Two plugs close the oil filler of a vacuum pump, one at the top and one at the bottom. Each is held down by a cap that is worked by hand. Distances are from the end face of the filler tube.

- Tube: 304L stainless, M16 × 1 outside thread, 7 mm long from the face. At the lower end the tube widens again from 11 mm behind the face.
- Plug: head 14.6 mm across and 2 mm thick, resting on the face. The upper plug has a 10.5 mm stem that must stand out for gripping.
- The cap presses the head onto its metal stop and squeezes a small O-ring. Atmospheric pressure helps to hold the plug in.
- At the upper end a shield slopes in toward the tube: it is 11.5 mm from the tube's axis at 9 mm behind the face, and 8.5 mm at 12.5 mm behind it.
- Oily fingers, warm metal, frequent use.
- 800 a year, the same part for both ends.

One cap has to fit both plugs, so its roof has an 11 mm hole that clears the 10.5 mm stem by 0.25 mm a side. The rest of the roof, 2 mm thick, bears on the plug's head between 11 and 14.6 mm diameter.

It is turned from 304 stainless, which stands oil and handling without a coating. The tube is stainless too, and such threads can gall when they are worked often and warm, so the thread needs a smear of anti-seize paste, renewed as it wears off. The outside is 20 mm, which leaves about 1.4 mm to the shield, measured square to its slope. A longer cap would come closer. A knurl of 48 teeth, 0.3 mm deep, gives oily fingers a hold.

The cap is 13 mm high. Its thread is 9 mm long and ends 2 mm short of the roof, so the tool can run out. With the plug seated, the thread covers all 7 mm on the tube, and the cap's mouth lies 9 mm behind the face, 2 mm short of the wider part.

CAD program (build123d, mm):

```python
"""Knurled cap, roof up. z = 0 is the roof's underside, 2 mm outside the tube's end face when the plug is seated."""

from build123d import *

FILL_D = 20
FILL_THREAD = 16
NUT_H = 13
NUT_ROOF = 2
NUT_HOLE = 11
KNURL_TEETH, KNURL_DEEP = 48, 0.3


def turned(*corners):
    """A solid of revolution through corners (r, z) or (r, z, chamfer)."""
    with BuildPart() as part:
        with BuildSketch(Plane.XZ) as section:
            Polygon(*[c[:2] for c in corners], align=None)
            for r, z, size in (c for c in corners if len(c) == 3):
                chamfer(section.vertices().sort_by_distance((r, z))[0], size)
        revolve(axis=Axis.Z)
    return part.part


r, mouth = FILL_D / 2, NUT_ROOF - NUT_H
with BuildPart() as part:
    add(turned((NUT_HOLE / 2, 0), (NUT_HOLE / 2, NUT_ROOF), (r, NUT_ROOF, 0.5), (r, mouth, 0.5),
               (FILL_THREAD / 2, mouth), (FILL_THREAD / 2, 0)))
    with BuildSketch(Plane.XY.offset(mouth)):
        with PolarLocations(r, KNURL_TEETH, start_angle=180 / KNURL_TEETH):
            RegularPolygon(KNURL_DEEP, 4)
    extrude(amount=NUT_H, mode=Mode.SUBTRACT)

result = part.part
```
